A hollow shaft links motor, brake and strain wave gear in a robot's shoulder. It turns at 1500 rev/min and carries up to 2.9 Nm. A 15 mm cable tube turns slowly inside it and must not touch. Distances start at the front bearing's rear face.

Ahead:
- ball bearing, 25 mm bore, 0 to 7 mm
- lip seal on 25 mm, 8 to 12 mm
- wave generator, 24 mm bore, from 16.5 mm, with two opposed M3 set screws at 29 mm

Behind:
- rotor, 36 mm bore, 20 mm long, from 7 mm, bonded
- second 25 mm bearing, 34 to 41 mm
- brake disc, 24 mm bore with two flats 23.3 mm apart, sliding, 43.5 to 50 mm
- code ring, 23 mm bore, 61.9 to 67.4 mm, with one M2 set screw

Low inertia helps. 20 a year.

Two bearings, a seal lip and a light press fit all run on this shaft, so it is 42CrMo4, turned, induction hardened and ground. The diameters step down from the rotor toward both ends, so each piece slides freely until it reaches its own seat. If the front bearing's 25.01 mm ran on to the wave generator's seat, that bearing would first be pressed over 9.5 mm of it, across the seal's track, and could score it. So the shaft is ground to 24.95 mm from 7.5 mm to 16.5 mm ahead. That is 0.05 mm under the bearing's bore, and a 25 mm lip seal still runs well on it. A 38 mm collar stops the rotor, and 27 mm shoulders stop the bearings.

The 20.5 mm bore leaves 2.75 mm round the cable tube. The wall is then 2.25 mm at the bearings and 1.05 mm at its thinnest, under the code ring's flat. With 2.9 Nm at most, torque is no concern there.

Flats 23.2 mm apart at the tip give the wave generator's set screws a square seat. The same width behind lets the brake disc slide and find its place.

Under the rotor the bore widens to 31 mm for 15 mm. That takes out about 50 g of steel and lowers the inertia, and leaves a 2.5 mm wall.

CAD program (OpenSCAD, mm):

```openscad
// Large motor shaft. The front bearing's rear face lies at z = -73.5, and ahead is +z.

$fn = 96;
eps = 0.01;

SMALL_LEAD_IN = 0.3;
BOND_GAP = 0.06;
PRESS = 0.02;
TRACK_PLAY = 0.05;          // on the diameter: lets the front bearing slide over the seal's track
SEAL_LIP = 1;
WINDING_GAP = 1;
FLAT_DEPTH = 0.4;
RING_FLAT = 0.2;
CAM_HUB = 5;
PCB = 1.6;
ENCODER_RING_H = 5.5;
ENCODER_GAP = 2;

spline_back = -57;
full_stack = 18;
end_turns = 7;
bearing = [25, 37, 7];
shaft_seal = [32, 4];
shaft_bore = 20.5;
shoulder = 27;
rotor_bore = 36;
nose = 15;
rear_spigot = 3;
rear_plate = 6;
head_standoff = 28;
spline_screw = [4, 16];
SHAFT_HOLLOW = 31;          // under the rotor of the large motor shaft: diameter
SHAFT_WEB = 1.5;            // how far it ends inside the stack

// Stations along the axis
tip = spline_back + nose;
across_flats = bearing[0] - 1 - 2 * FLAT_DEPTH;
wall_front = spline_back - spline_screw[0] - 0.5;
shaft_seal_back = wall_front - shaft_seal[1];
wall_back = shaft_seal_back - SEAL_LIP - bearing[2];
stack_front = wall_back - WINDING_GAP - end_turns;
housing_back = stack_front - full_stack - end_turns - WINDING_GAP - rear_spigot;
flange_back = housing_back - rear_plate;
plate_front = flange_back - head_standoff;
shaft_end = plate_front + PCB + ENCODER_GAP;

// Half section as [radius, z], each open edge chamfered.
module shaft_section() {
    c = SMALL_LEAD_IN;
    journal = bearing[0];
    r_bore = shaft_bore / 2;
    r_nose = (journal - 1 + PRESS / 2) / 2;
    r_track = (journal - TRACK_PLAY) / 2;
    r_journal = (journal + PRESS / 2) / 2;
    r_shoulder = shoulder / 2;
    r_collar = (rotor_bore + 2) / 2;
    r_rotor = (rotor_bore - BOND_GAP) / 2;
    r_tail = (journal - 1) / 2;
    r_ring = (journal - 2) / 2;

    track_back = wall_back + bearing[2] + 0.5;
    collar_front = stack_front + 2.5;
    collar_back = stack_front + 1;
    rotor_back = stack_front - full_stack - 1;
    shoulder_back = housing_back + rear_spigot;
    journal_back = flange_back + 1;
    ring_front = shaft_end + ENCODER_RING_H;

    polygon([
        [r_bore + c, tip], [r_nose - c, tip], [r_nose, tip - c],
        [r_nose, spline_back], [r_track - c, spline_back], [r_track, spline_back - c],
        [r_track, track_back], [r_journal, track_back],
        [r_journal, wall_back], [r_shoulder - c, wall_back], [r_shoulder, wall_back - c],
        [r_shoulder, collar_front], [r_collar - c, collar_front], [r_collar, collar_front - c],
        [r_collar, collar_back + c], [r_collar - c, collar_back], [r_rotor, collar_back],
        [r_rotor, rotor_back + c], [r_rotor - c, rotor_back], [r_shoulder, rotor_back],
        [r_shoulder, shoulder_back + c], [r_shoulder - c, shoulder_back], [r_journal, shoulder_back],
        [r_journal, journal_back + c], [r_journal - c, journal_back], [r_tail, journal_back],
        [r_tail, ring_front + c], [r_tail - c, ring_front], [r_ring, ring_front],
        [r_ring, shaft_end + c], [r_ring - c, shaft_end],
        [r_bore + c, shaft_end], [r_bore, shaft_end + c], [r_bore, tip - c]
    ]);
}

module groove(root, front, width, open_to) {
    rotate_extrude()
        translate([open_to / 2, front - width])
            square([(root - open_to) / 2, width]);
}

// What lies beyond two flats that face +x and -x.
module two_flats(across, low, high) {
    for (side = [1, -1])
        translate([side * (across / 2 + 2) - 2, -across / 2, low])
            cube([4, across, high - low]);
}

difference() {
    rotate_extrude() shaft_section();

    groove(SHAFT_HOLLOW, stack_front - SHAFT_WEB, full_stack - 2 * SHAFT_WEB, shaft_bore - 1);

    // For the wave generator's set screws, the brake disc and the code ring's set screw
    two_flats(across_flats, tip - CAM_HUB, tip + eps);
    two_flats(across_flats, shaft_end - eps, flange_back + 1);
    two_flats(bearing[0] - 2 - 2 * RING_FLAT, shaft_end - eps, shaft_end + ENCODER_RING_H);
}
```
